A camera on a robot's deck watches the fork. It sits on a metal bracket; this part encloses both. Heights are from the deck plate, forward distances from the bracket's rear face.

- Bracket: 45 mm wide, 15 mm thick, 285 mm high, with M4 threads in its rear face at heights 37 and 227 mm.
- Camera: body 29 mm square on a flange 44 mm high, axis at height 262 mm, looking forward. Its 22 mm lens ends 61.5 mm forward.
- The fork's housing returns round this part on every stroke. Its notch is 82 mm wide and ends 72 mm forward.
- A cover lip lies 8 mm behind the bracket.
- Fits over the assembled camera from above; the lead rises inside.
- The bracket takes all loads; this part keeps out dust and fingers.
- Ten a year.

It carries nothing, so it can be a thin hood, open below and lowered over the camera. Ten a year suit printing, which also gives the closed top and the window in one piece. PETG is tough enough for knocks, and takes paint.

Walls are 3 mm. The plan is 68 × 76 mm with 15 mm corner radii: 3 mm clear of the notch on each side and 7 mm in front. The inside leaves 0.5 mm before the lens, so that the window's edges cut off little of its view. The height is 292 mm, which clears the bracket by 4 mm under the top.

The window is a rounded slot, 18 mm wide and 30 mm high. Standing on end, it has only a narrow arch to bridge when the hood is printed upside down, its closed top on the bed. The other way up, the top itself would be a bridge of 62 mm. Two 4.5 mm holes in the rear wall meet the bracket's threads, out of the camera's view. The upper edge has a 2 mm chamfer.

An open window would let in dust, through gaps of 4 mm above and below the 22 mm lens. So a clear acrylic pane, 26 × 38 × 1 mm, is glued all round over it from outside, once the hood is painted. It laps the wall by 4 mm on every side, and still stands 6 mm short of the notch's end.

The model, in CadQuery:

```python
"""Post. The deck plate's top lies at z = 293, the bracket's rear face at x = -512; +x is forward."""

import cadquery as cq

CLEAR = {3: 3.4, 4: 4.5, 5: 5.5, 6: 6.6, 8: 9, 10: 11, 12: 13.5}
WALL = 3
DECK_TOP = 295
DECK_T = 2
PLATE_TOP = DECK_TOP - DECK_T
POST_X, POST_W, POST_H, POST_R, POST_EYE_Z, POST_SCREW_Z = (-515, -447), 76, 292, 15, 555, (330, 520)
POST_WINDOW = (30, 18)  # a clear pane, 26 x 38 x 1, is glued over it from outside

x0, x1 = POST_X

body = (
    cq.Workplane("XY", origin=(x0, 0, PLATE_TOP))
    .box(x1 - x0, POST_W, POST_H, centered=(False, True, False))
    .edges("|Z")
    .fillet(POST_R)
    .faces(">Z")
    .edges()
    .chamfer(2)
)
cavity = (
    cq.Workplane("XY", origin=(x0 + WALL, 0, PLATE_TOP))
    .box(x1 - x0 - 2 * WALL, POST_W - 2 * WALL, POST_H - WALL, centered=(False, True, False))
    .edges("|Z")
    .fillet(POST_R - WALL)
)
window = (
    cq.Workplane("YZ", origin=(x1 - WALL, 0, POST_EYE_Z))
    .slot2D(*POST_WINDOW, angle=90)
    .extrude(WALL)
)
screw_holes = (
    cq.Workplane("YZ", origin=(x0, 0, 0))
    .pushPoints([(0, z) for z in POST_SCREW_Z])
    .circle(CLEAR[4] / 2)
    .extrude(WALL)
)

result = body.cut(cavity).cut(window).cut(screw_holes)
```
